- Closes one end of a flat battery box that two people lift by its handles. The full box weighs roughly 65 kg and has four handles, two at each end.
- The box's shell is a 2 mm steel trough, 500 mm wide outside, bent to an inside radius of 2 mm. Heights from the floor: its inside bottom is at 27, and its top flanges lie from 129.5 to 131.5 and reach 20 mm in from each side.
- The lid's underside is at 133.5, with a foam seal below it.
- Each handle has two M6-threaded feet, 120 mm apart. The handles' middles are 100 mm either side of the box's middle, at height 80, and the grip's axis is 35 mm out.
- The lid is held by M8 screws, 192 mm either side of the middle, at height 80.
- 60 a year.

A quarter of the box hangs on each handle: 160 N at 35 mm, or 5.6 N m spread over two feet. A flat plate of 4 mm S235 takes that without a doubler behind the handles, and it gives the thin shell a stiff end to be welded to.

It is laser cut and needs no bend. The plate sits inside the trough, 496 mm wide, with its corners rounded by 2.5 mm to clear the shell's bends. At the top it steps in under the flanges and rises between them to 131.5, level with their upper faces. So the seal meets one flat rim all round the box.

Four 6.6 mm holes let the handles be screwed on from inside, which leaves no screw heads in the grip. Two 9 mm holes pass the lid's screws. All six lie at the same height of 80. The end is welded in and then painted together with the shell.

CAD program (build123d, mm):

```python
"""Box end, drawn flat: x runs across the box's width from its middle, y is the height from the floor, and z = 0 lies midway through the plate."""

from build123d import *

SIDES = (-1, 1)  # left, right
CLEAR = {3: 3.4, 4: 4.5, 5: 5.5, 6: 6.6, 8: 9, 10: 11, 12: 13.5}  # ISO 273 medium clearance holes
BOX_D = 500
BOX_BOTTOM, BOX_TOP = 25, 135
LID_T, SHELL_T, END_T = 1.5, 2, 4
SEAL_GAP = 2
SHELL_RETURN = 20  # flange under the lid
BOX_FLOOR, SHELL_TOP = BOX_BOTTOM + SHELL_T, BOX_TOP - LID_T - SEAL_GAP
END_Z = (BOX_BOTTOM + BOX_TOP) / 2  # height of the handles and lid screws
HANDLE_Y = 100
HANDLE_SPAN = 120
LID_SCREW_Y = 192
TAB_PLAY = 0.2
CUT = Mode.SUBTRACT


def outline(points, plane=Plane.XY):
    """A polygon; a point (x, y, r) is a rounded corner."""
    with BuildSketch() as sketch:
        Polygon(*[p[:2] for p in points], align=None)
        for x, y, r in [p for p in points if len(p) == 3]:
            fillet(sketch.vertices().sort_by_distance((x, y, 0))[0], r)
    return plane * sketch.sketch


HANDLE_FEET = [s * HANDLE_Y + k * HANDLE_SPAN / 2 for s in SIDES for k in SIDES]


def inside_shell():
    """Half the outline of a plate that fits across the shell, from the floor up round its flange."""
    wall, lip = BOX_D / 2 - SHELL_T, BOX_D / 2 - SHELL_RETURN - TAB_PLAY
    return [(wall, BOX_FLOOR, SHELL_T + 0.5), (wall, SHELL_TOP - SHELL_T, SHELL_T + 0.5), (lip, SHELL_TOP - SHELL_T), (lip, SHELL_TOP)]


with BuildPart() as end:
    with BuildSketch():
        add(outline(inside_shell() + [(-p[0], *p[1:]) for p in inside_shell()[::-1]]))
        for d, holes in ((CLEAR[6], HANDLE_FEET), (CLEAR[8], [-LID_SCREW_Y, LID_SCREW_Y])):
            with Locations(*[(y, END_Z) for y in holes]):
                Circle(d / 2, mode=CUT)
    extrude(amount=END_T / 2, both=True)

result = end.part
```
